A patrol robot feels obstacles with a rubber contact strip inside its foam bumper. The strip needs something stiff behind it, which also holds the bumper to the robot.

- Strip: 210 mm long and 12 mm high, bonded by its rear face. At mid-length a 4.8 mm cable sleeve leaves that face straight to the rear.
- Bracket below: 3 mm sheet with four 4.5 mm holes, 30 and 90 mm either side of the middle, in one line 5 mm behind the strip's rear face. The screws, M4 x 12, come from below.
- The foam can spare at most 17 mm of height above the bracket and 15 mm of depth behind the strip.
- Load: 650 N, the wheels' full thrust against a post, at any point along the strip.
- Damp foam all round. 200 a year.

What is asked for is a straight, stiff backing with a few holes, so it starts as flat bar: 10 x 15 mm 6061-T6, sawn to 210 mm to match the strip. Holes are drilled in a jig, and the bar is left bare, since 6061 resists damp well.

The 15 mm height gives the 12 mm strip a full bonding face. Four M4 threads run through that height, on the bracket's pattern, and the screws engage 9 mm.

A 5 mm hole at mid-length and mid-height lets the cable sleeve out to the rear. It is also the weakest section, halfway between two screws 60 mm apart. With 650 N there, the moment is 650 × 60 / 4 = 9,750 N mm on 167 mm³, or 58 MPa. That is far below the alloy's yield, at least 240 MPa in the T6 temper, so the bar backs the strip without bending for good.

The part in CadQuery (millimetres):

```python
"""Bumper bar, drawn in its place on the robot: x = 0 is mid-length, -y is forward and z = 0 is the ground.
The strip's rear face lies at y = EDGE_Y, and the bracket's top at z = BUMPER_Z."""

import cadquery as cq

BUMPER_Y = -415
BUMPER_Z = 200
EDGE_STRIP = 105
EDGE_T = 25
BUMPER_SKIN = 4
BUMPER_BAR = (10, 15)
EDGE_LEAD = 5
EDGE_Y = BUMPER_Y + BUMPER_SKIN + EDGE_T
EDGE_Z = BUMPER_Z + BUMPER_BAR[1] / 2
BUMPER_SCREWS = [(x, EDGE_Y + BUMPER_BAR[0] / 2) for x in (-90, -30, 30, 90)]

w, h = BUMPER_BAR
result = (
    cq.Workplane("XY", origin=(0, EDGE_Y, BUMPER_Z))
    .box(2 * EDGE_STRIP, w, h, centered=(True, False, False))
    .faces(">Z")
    .workplane(origin=(0, 0, 0))
    .pushPoints(BUMPER_SCREWS)
    .hole(4)
    .faces("<Y")
    .workplane(origin=(0, EDGE_Y, EDGE_Z))
    .hole(EDGE_LEAD)
)
```
